A toy quadcopter needs a cover that closes its body and keeps four drives from lifting out. Datum: floor under the centre, z up, nose toward −y, mm.

- Lower shell: seam at z 23 for |x| < 17, y > 0, falling to 19.5 at |x| 34 and y −32. Screws of 1.2 come up at (±17.2, −9), (±17.2, 12.4) from z 19.6, and 8.4 outboard of each drive from z 16.4.
- Propeller guards: round each of the four outboard screws stands a guard's eye, 4.8 across with a 3 mm hole for the cover's boss, from z 16.4 to 19.4.
- Drives at (±41.5, ±39), each lifting 0.19 N: collar 12.6 across up to z 19.5, then a tower 11.9 across (6.2 outboard) with an 8 mm lobe 5.85 inboard, on a line at 43° to x.
- Push button at (0, 0): 5.5 across, flange 7.4, flange top z 26.3.
- Nose lens: about 25 wide, up to 2.3 above the seam (1.8 in the middle), with 1.3 holes at (±4.5, −25.6).
- Pressure sensor at (−9, −0.9), top z 24.05, under 2.8 of foam.
- Propellers sweep above z 31.
- 100,000 a year.

The cover is moulded in ABS, 1 mm thick, with every boss and opening formed along the mould's one direction. Its roof is crowned to z 27.9. That stays more than 3 mm below the blades, and over the sensor it leaves about 2.2 mm, which squeezes the foam by a fifth.

The tower holes are 0.1 mm clear all round. On both flanks of the tower their edges overlap the drive's collar by about 0.2 mm, and so take the lift.

Bosses hang from the roof to z 19.6 and from the pods to z 16.4, with 0.95 mm pilot holes for thread-forming screws. Round the button a collar ends 0.3 mm above the flange, so no stack of tolerances can hold the switch down. Its bevelled mouth finds the button as the cover is lowered. Two 1.2 mm pins locate the lens for gluing. Each arm also has a bevelled window.

The model, in CadQuery:

```python
"""Upper shell."""

from math import acos, atan2, cos, degrees, hypot, radians, sin, tan
import cadquery as cq

ROTOR_X, ROTOR_Y = 41.5, 39
POD_ANGLE = 43  # each pod's own +x points outward along its arm
ROTORS = {
    "front left": (1, -1),
    "front right": (-1, -1),
    "rear right": (-1, 1),
    "rear left": (1, 1),
}
MODULE = 0.3
PINION_TEETH, WHEEL_TEETH = 9, 30
MOTOR_X = -MODULE * (PINION_TEETH + WHEEL_TEETH) / 2
POD_SCREW_LENGTH = 5
PILOT_D = 0.95
BOSS_D = 2.9
WALL, DRAFT, GAP, EDGE_R = 1, 1, 0.1, 0.4
NOSE_Y, NOSE_CORNER, CHEEK = -29.5, (7.3, -28.2), (13.1, -23.2)
WAIST_REAR = (17.2, 8.1)
TAIL_Y, TAIL_R = 12.9, 21  # where the rear arms' edges would meet, and the round between them
ARM_TIP, ARM_BLEND = 4.7, 3  # half width at the rotor axis, blend into the ring
RING_R, RING_BOTTOM, RING_TOP = 7.2, 16.4, 20.8
TAB_X, TAB_R = 8.4, 2
FRONT_ARM_ROOT = ((8.8, -20.2), (13.3, 0.3))
REAR_ARM_ROOT = (14.2, 0)
CROWN = 27.9
CROWN_FALL = [(0, 0), (8, 0.5), (16, 1.85), (24, 3.4), (32, 5), (40, 6.6), (48, 8.2), (56, 9.8)]  # x, fall
SPINE_FALL = [(-40, 7.6), (-30, 4.6), (-20, 2.1), (-10, 0.6), (0, 0), (10, 0.05), (20, 0.35), (30, 0.35), (40, 0.3), (50, 0.3), (60, 0.3)]  # y, fall
PANEL_Y, PANEL_RISE = -9, 1.6  # the centre panel lifts out of the canopy from here, by this angle
FRONT_DECK = [(16, -3, 24.5), (13, -23, 23.3), (34, -38, 21.3)]  # three points on the top of a front arm
REAR_DECK = [(11.4, 18.5, 26.5), (21.5, 16, 24.7), (30.5, 30, 22.9)]
SEAM_LOW, SEAM_HIGH, SEAM_X, SEAM_Y = 19.5, 23, (17, 34), (0, -32)  # the seam falls from the waist to the pods and the nose
FRONT_WINDOW = ((22.6, -17.8), (22.2, -22.3), (30.7, -28.5), 1.2), ((19.3, -10.5), (16.2, -21), (30.7, -28.9), 2.8)
REAR_WINDOW = ((23.3, 21), (19, 23), (29.8, 29), 1.2), ((21.5, 16), (11.4, 18.5), (30, 29.3), 2.8)
WINDOW_DEPTH = 1.6
BODY_SCREWS = [(side * x, y) for x, y in ((17.2, -9), (17.2, 12.4)) for side in (1, -1)]
BODY_BOSS_TOP = 19.6
BODY_PILOT_TOPS = (23.2, 24.6)
LENS_HEIGHT = 1.9
LENS_X = 12
BROW = 0.5  # the centre panel reaches this much further down over the lens than the cheeks do
LENS_PINS = [(4.5, -25.6), (-4.5, -25.6)]
LENS_PIN_D = 1.2
BUTTON_HOLE_D = 5.9
BUTTON_SEAT = 26.3
BUTTON_PLAY = 0.3  # over the flange, so that no stack of tolerances holds the switch down
TOWER_R = 5.95
TOWER_LOBE_R = 4
TOWER_BEVEL = 0.5
TOWER_PAD, TOWER_PAD_WIDTH = 0.25, 7.4  # the raised panel on the tower's outer side
FOOT_TAB_TOP = 15
FOOT_TAB_H = 1
UP = (True, True, False)
SLOPE = tan(radians(DRAFT))


def pod(side, end):
    """Where a pod stands: origin on the floor under the rotor axis."""
    angle = degrees(atan2(end * sin(radians(POD_ANGLE)), side * cos(radians(POD_ANGLE))))
    return cq.Location((side * ROTOR_X, end * ROTOR_Y, 0), (0, 0, 1), angle)


PODS = [pod(side, end) for side, end in ROTORS.values()]
POD_SCREWS = [place * cq.Location((TAB_X, 0, 0)) for place in PODS]


def spots(points):
    return [cq.Location((x, y, 0)) for x, y in points]


def placed(solid, places):
    """Copies of a solid at these locations."""
    return cq.Workplane(obj=cq.Compound.makeCompound([solid.val().moved(place) for place in places]))


def outline(points, z):
    return cq.Wire.makePolygon([cq.Vector(x, y, z) for x, y in points], close=True)


def both_sides(half):
    """A closed outline from its half at +x, which runs from front to rear."""
    return [*half, *((-x, y) for x, y in reversed(half) if x)]


def near(shape, points, reach):
    c = shape.Center()
    return any(hypot(c.x - x, c.y - y) < reach for x, y in points)


def turned(*points):
    """A solid of revolution about z from (radius, height) points."""
    return cq.Workplane("XZ").polyline(points).close().revolve(360, (0, 0, 0), (0, 1, 0))


def peg(d, root, tip, draft=DRAFT):
    """A boss or core pin, d across at the height root, drafted toward tip."""
    return turned((0, root), (d / 2, root), (d / 2 - abs(tip - root) * tan(radians(draft)), tip), (0, tip))


def pad(x0, x1, y0, y1, root, tip, draft=DRAFT):
    """A rib or pocket of these sizes at the height root, drafted toward tip."""
    lean = abs(tip - root) * tan(radians(draft))
    ends = [outline([(x0 + k, y0 + k), (x1 - k, y0 + k), (x1 - k, y1 - k), (x0 + k, y1 - k)], z) for k, z in ((0, root), (lean, tip))]
    return cq.Workplane(obj=cq.Solid.makeLoft(ends, True))


def drafted(wire, root, tip, draft=DRAFT):
    """An outline of lines and arcs, true to size at the height root and drafted toward tip."""
    base = wire.moved(cq.Location((0, 0, root)))
    return cq.Workplane(obj=cq.Solid.extrudeLinear(base, [], cq.Vector(0, 0, tip - root), draft))


def plane_through(points):
    a, b, c = (cq.Vector(*p) for p in points)
    normal = (b - a).cross(c - a).normalized()
    return cq.Plane(origin=a, normal=normal if normal.z > 0 else normal * -1)


def above(plane, lift=0):
    """All that lies above a plane."""
    return cq.Workplane(plane).workplane(offset=lift).box(400, 400, 200, centered=UP)


def height_on(plane, x, y):
    o, n = plane.origin, plane.zDir
    return o.z - (n.x * (x - o.x) + n.y * (y - o.y)) / n.z


def arm_tips(end):
    """The front and the rear edge of the arm at +x, where they reach the rotor axis."""
    return [(pod(1, end) * cq.Location((0, y, 0))).toTuple()[0][:2] for y in (-ARM_TIP, ARM_TIP)]


def frame_plate(half, end):
    """Body and arms with the pod rings, as a flat plate."""
    rings = [(side * ROTOR_X, end * ROTOR_Y) for side in (1, -1)]
    plate = cq.Workplane().polyline(both_sides(half)).close().extrude(1)
    if end == 1:
        plate = plate.edges("|Z").filter(lambda e: near(e, [(0, TAIL_Y)], 1)).fillet(TAIL_R)
    ring = cq.Workplane().circle(RING_R).extrude(1).rotate((0, 0, 0), (0, 0, 1), 180)
    plate = plate.union(placed(ring, [pod(side, end) for side in (1, -1)]))
    return (
        plate.edges("|Z")
        .filter(lambda e: near(e, rings, RING_R + 1) and abs(e.Center().x) < ROTOR_X + 3)
        .fillet(ARM_BLEND)
    )


def nose_plate(cheek, corner, tip, rear):
    """The faceted nose, closed by a straight line through the point rear."""
    return (
        cq.Workplane()
        .moveTo(*corner)
        .lineTo(*cheek)
        .lineTo(*rear)
        .lineTo(-rear[0], rear[1])
        .lineTo(-cheek[0], cheek[1])
        .lineTo(-corner[0], corner[1])
        .threePointArc((0, tip), corner)
        .close()
        .extrude(1)
    )


def plan(plate, inset):
    """A plate's outline, less inset all round."""
    wire = plate.faces("<Z").wires().val()
    return wire.offset2D(-inset, "intersection")[0] if inset else wire


def under_canopy():
    """All that lies below the canopy's crowned surface."""
    across = [(-x, fall) for x, fall in reversed(CROWN_FALL[1:])] + CROWN_FALL
    sections = [
        cq.Workplane("XZ", origin=(0, y, 0))
        .spline([(x, CROWN - droop - fall) for x, fall in across])
        .lineTo(across[-1][0], 0)
        .lineTo(across[0][0], 0)
        .close()
        .val()
        for y, droop in SPINE_FALL
    ]
    return cq.Workplane(obj=cq.Solid.makeLoft(sections))


def under_seam():
    """All that lies below the seam between the shells."""
    far = 2 * ROTOR_X
    ends = [outline([(-x, y), (x, y), (x, far), (-x, far)], z) for x, y, z in zip(SEAM_X, SEAM_Y, (SEAM_HIGH, SEAM_LOW))]
    return cq.Workplane(obj=cq.Solid.makeLoft(ends, True)).union(cq.Workplane().box(2 * far, 2 * far, SEAM_LOW, centered=UP))


def nose_seam(lift=0):
    """The plane of the seam at the nose."""
    return plane_through([(0, SEAM_Y[0], SEAM_HIGH + lift), (1, SEAM_Y[0], SEAM_HIGH + lift), (0, SEAM_Y[1], SEAM_LOW + lift)])


def window_outline(a, b, centre, r, height):
    """Two corners and a round end; height(x, y) lifts it onto a plane."""
    def touch(p, way):
        angle = atan2(p[1] - centre[1], p[0] - centre[0]) + way * acos(r / hypot(p[0] - centre[0], p[1] - centre[1]))
        return centre[0] + r * cos(angle), centre[1] + r * sin(angle)

    away = atan2(2 * centre[1] - a[1] - b[1], 2 * centre[0] - a[0] - b[0])
    apex = centre[0] + r * cos(away), centre[1] + r * sin(away)
    p = [cq.Vector(x, y, height(x, y)) for x, y in (a, b, touch(b, 1), apex, touch(a, -1))]
    return cq.Wire.assembleEdges([
        cq.Edge.makeLine(p[0], p[1]),
        cq.Edge.makeLine(p[1], p[2]),
        cq.Edge.makeThreePointArc(p[2], p[3], p[4]),
        cq.Edge.makeLine(p[4], p[0]),
    ])


def windows():
    rear = tuple((b, a, centre, r) for a, b, centre, r in REAR_WINDOW)
    return [(FRONT_WINDOW, plane_through(FRONT_DECK)), (rear, plane_through(REAR_DECK))]


def window_shafts(grow, top):
    """The four windows at their lips, straight up to the height top."""
    shafts = cq.Workplane()
    for (lip, _), _ in windows():
        wire = window_outline(*lip, lambda x, y: 0)
        if grow:
            wire = wire.offset2D(grow, "intersection")[0]
        shafts = shafts.union(drafted(wire, 0, top, 0))
    return shafts.mirror("YZ", union=True)


def window_bevels(sink):
    """The four bevels, from just inside the lip to just above the arm."""
    bevels = cq.Workplane()
    for (lip, mouth), deck in windows():
        wires = []
        for t in (-0.15, 1.25):
            points = [tuple(u + (v - u) * t for u, v in zip(p, q)) for p, q in zip(lip[:3], mouth[:3])]
            wires.append(window_outline(*points, lip[3] + (mouth[3] - lip[3]) * t, lambda x, y: height_on(deck, x, y) + (t - 1) * WINDOW_DEPTH - sink))
        bevels = bevels.union(cq.Workplane(obj=cq.Solid.makeLoft(wires, True)))
    return bevels.mirror("YZ", union=True)


def rim_of(body):
    """The edges where a body's side walls meet its top."""
    faces = body.faces().vals()
    walls = [edge for face in faces if abs(face.normalAt().z) < 0.1 for edge in face.Edges()]
    return [edge for face in faces if face.normalAt().z > 0.7 for edge in face.Edges() if any(edge.isSame(w) for w in walls)]


def upper_form(inset):
    """The upper shell's outer body, or that body less inset all round."""
    root, top = SEAM_LOW - 1, CROWN + 1
    canopy = under_canopy().translate((0, 0, -inset))
    fore, aft = FRONT_ARM_ROOT
    front = [(0, fore[1]), fore, *arm_tips(-1), aft, (0, aft[1])]
    rear = [(0, 0), REAR_ARM_ROOT, WAIST_REAR, *arm_tips(1), (0, TAIL_Y)]
    roof = frame_plate(rear, 1).union(nose_plate(CHEEK, NOSE_CORNER, NOSE_Y, WAIST_REAR))
    walls = drafted(plan(roof, inset), root, top)

    if inset:
        roofs = canopy.intersect(walls)
    else:
        panel = (
            canopy.rotate((0, PANEL_Y, CROWN), (1, PANEL_Y, CROWN), -PANEL_RISE)
            .intersect(pad(-NOSE_CORNER[0], NOSE_CORNER[0], 2 * NOSE_Y, PANEL_Y + 4, root, top))
            .intersect(walls)
        )
        panel = panel.newObject([min(rim_of(panel), key=lambda e: e.Center().y)]).fillet(EDGE_R)
        roofs = canopy.union(cq.Workplane().box(4 * ROTOR_X, 4 * ROTOR_Y, RING_TOP, centered=UP)).intersect(walls)
        roofs = roofs.newObject(rim_of(roofs)).fillet(EDGE_R).union(panel)

    arms = (
        cq.Workplane(origin=(0, -2 * ROTOR_Y, 0))
        .box(2 * ROTOR_X, 2 * ROTOR_Y, top, centered=False)
        .cut(above(plane_through(FRONT_DECK), -inset))
        .mirror("YZ", (0, 0, 0), union=True)
        .union(cq.Workplane().box(4 * ROTOR_X, 4 * ROTOR_Y, RING_TOP - inset, centered=UP))
        .intersect(drafted(plan(frame_plate(front, -1), inset), root, top))
    )
    if not inset:
        rim = [e for e in rim_of(arms) if abs(e.Center().x) > CHEEK[0] and e.Length() > 2 * RING_R]
        arms = arms.newObject(rim).fillet(EDGE_R)

    form = roofs.union(arms).cut(window_bevels(1.1 * inset)).cut(window_shafts(inset, top))
    if inset:
        form = form.cut(placed(cq.Workplane().circle(RING_R - WALL + inset).extrude(top), PODS))
    return form


def lens_notch():
    """The opening in the upper shell's nose, widening downward; the brow hangs over its middle."""
    brow = pad(-NOSE_CORNER[0], NOSE_CORNER[0], 4 * NOSE_Y, 0, SEAM_HIGH + 3, SEAM_LOW, 3).intersect(above(nose_seam(LENS_HEIGHT)))
    return (
        pad(-LENS_X - 0.6, LENS_X + 0.6, 3 * NOSE_Y, CHEEK[1] + 1.2, SEAM_LOW - 1, CROWN, 5)
        .cut(above(nose_seam(LENS_HEIGHT + BROW)))
        .cut(brow)
    )


def upper_bosses():
    """Screw bosses, lens pins and the button's collar."""
    r, tip = LENS_PIN_D / 2, height_on(nose_seam(0.3), *LENS_PINS[0])
    pin = turned((0, SEAM_HIGH), (r, SEAM_HIGH), (r, tip + 0.3), (r - 0.2, tip), (0, tip))
    lens_posts = (
        placed(peg(2 * LENS_PIN_D, CROWN, SEAM_LOW, 0.5), spots(LENS_PINS))
        .intersect(above(nose_seam(LENS_HEIGHT)))
        .union(placed(pin, spots(LENS_PINS)))
    )
    return (
        placed(peg(BOSS_D + 0.2, CROWN, BODY_BOSS_TOP, 0.55), spots(BODY_SCREWS))
        .union(peg(BUTTON_HOLE_D + 2 * WALL, CROWN, BUTTON_SEAT + BUTTON_PLAY))
        .union(lens_posts)
        .intersect(upper_form(WALL / 2))
        .union(placed(peg(BOSS_D, SEAM_LOW + 0.3, RING_BOTTOM, 0.55), POD_SCREWS))
    )


def upper_pilots():
    pins = placed(peg(PILOT_D, RING_BOTTOM - 0.1, FOOT_TAB_TOP - FOOT_TAB_H + POD_SCREW_LENGTH + 0.6, 0.5), POD_SCREWS)
    for pair, top in zip((BODY_SCREWS[:2], BODY_SCREWS[2:]), BODY_PILOT_TOPS):
        pins = pins.union(placed(peg(PILOT_D, BODY_BOSS_TOP - 0.1, top, 0.5), spots(pair)))
    return pins


def tower_pad(grow, top):
    r, root = TOWER_R + TOWER_PAD + grow, SEAM_LOW - 0.2
    panel = turned((0, root), (r, root), (r - (top - root) * SLOPE / 2, top - 2 * TOWER_BEVEL), (r - 0.9 * TOWER_BEVEL, top), (0, top))
    return panel.intersect(pad(1, 2 * TOWER_R, -TOWER_PAD_WIDTH / 2 - grow, TOWER_PAD_WIDTH / 2 + grow, SEAM_LOW - 1, top + 1))


def make_upper_shell():
    tab = (
        cq.Workplane(origin=((TAB_X + TOWER_R) / 2, 0, SEAM_LOW - 0.2))
        .slot2D(TAB_X - TOWER_R + 2 * TAB_R, 2 * TAB_R)
        .extrude(RING_TOP - SEAM_LOW, taper=5)
    )
    tower_h = SEAM_HIGH - SEAM_LOW + 2
    tower = (
        cq.Workplane(origin=(0, 0, SEAM_LOW - 1))
        .circle(TOWER_R + GAP)
        .extrude(tower_h)
        .union(cq.Workplane(origin=(MOTOR_X, 0, SEAM_LOW - 1)).circle(TOWER_LOBE_R + GAP).extrude(tower_h))
    )
    r, collar = BUTTON_HOLE_D / 2, BUTTON_SEAT + BUTTON_PLAY  # the lead-in finds the button as the canopy comes down
    button = turned((0, collar - GAP), (r + 0.4, collar - GAP), (r, collar + 0.3), (r, CROWN + 1), (0, CROWN + 1))
    return (
        upper_form(0)
        .union(placed(tab, PODS))  # tabs over the guards' eyes
        .cut(upper_form(WALL))
        .cut(under_seam())
        .cut(lens_notch())
        .union(upper_bosses())
        .cut(upper_pilots())
        .cut(placed(tower, PODS))  # the towers stand through these
        .cut(placed(tower_pad(GAP, SEAM_HIGH), PODS))
        .cut(button)
    )


result = make_upper_shell()
```
